A box-tube bridge, 180 wide, 300 high and 10 thick, joins the two side pods of a forklift. Each end needs a flange; 24 a year.

From the tube's centre, the pod offers eight clearance holes for M16 screws at ±45 across and ±40 and ±110 in height, and two reamed 16 mm holes at ±75 in height on the centre line. Its milled seat runs 104 forward of that centre, 100 to the rear, 169 up and 175 down. The screws come from the pod's side and reach 23 mm past the seat. The tube is closed behind, so no nut can be held there.

Shims between flange and seat, 1.5 to 3 mm thick, set the distance between the pods at assembly. They must go in from the sides with the dowels already fitted.

The pod tries to roll inward with 1.7 kN m. The joint must be square to the tube.

With no access inside the tube, the flange itself must hold the threads. Over the thickest shim the screws still reach in 20 mm, 1.25 diameters, so I leave 24 mm of S355 under the shims. The roll moment is mild: about its upper edge it pulls some 1.7 kN on each of the two lowest screws.

The outline is 200 x 330. That leaves 10 and 15 mm round the tube for the weld and does not overhang the pod's seat.

The dowels would lose support across a 3 mm shim gap, so a land 36 mm wide stands 1 mm proud down the middle, and they are held closer to the pod. It stays below the thinnest 1.5 mm shim, and leaves the faces on both sides free for shims pushed in from the edges.

The plate is laser-cut, and the dowels' pilot holes are drilled. Welding pulls the flange out of square, so facing, tapping and reaming follow on the finished bridge. The dowel holes are 0.03 mm tight to keep the pins in.

The model, in CadQuery:

```python
"""Bridge flange."""

import cadquery as cq

FLANGE_SIZE, FLANGE_T, FLANGE_LAND = (200, 330), 24, (36, 1)  # faced after welding for a shim on each side of the dowels' land
BRIDGE_BOLTS = [(a * 45, b) for a in (-1, 1) for b in (-110, -40, 40, 110)]
BRIDGE_DOWELS, DOWEL_GRIP = [(0, -75), (0, 75)], 0.03

plate = cq.Workplane("XY").box(*FLANGE_SIZE, FLANGE_T).edges("|Z").fillet(10)
land = (
    cq.Workplane("XY")
    .workplane(offset=FLANGE_T / 2)
    .rect(FLANGE_LAND[0], FLANGE_SIZE[1])
    .extrude(FLANGE_LAND[1])
)
bolts = (
    cq.Workplane("XY")
    .pushPoints(BRIDGE_BOLTS)
    .circle(16 / 2)
    .extrude(FLANGE_T, both=True)
)
dowels = (
    cq.Workplane("XY")
    .pushPoints(BRIDGE_DOWELS)
    .circle((16 - DOWEL_GRIP) / 2)
    .extrude(FLANGE_T, both=True)
)

result = plate.union(land).cut(bolts).cut(dowels)
```
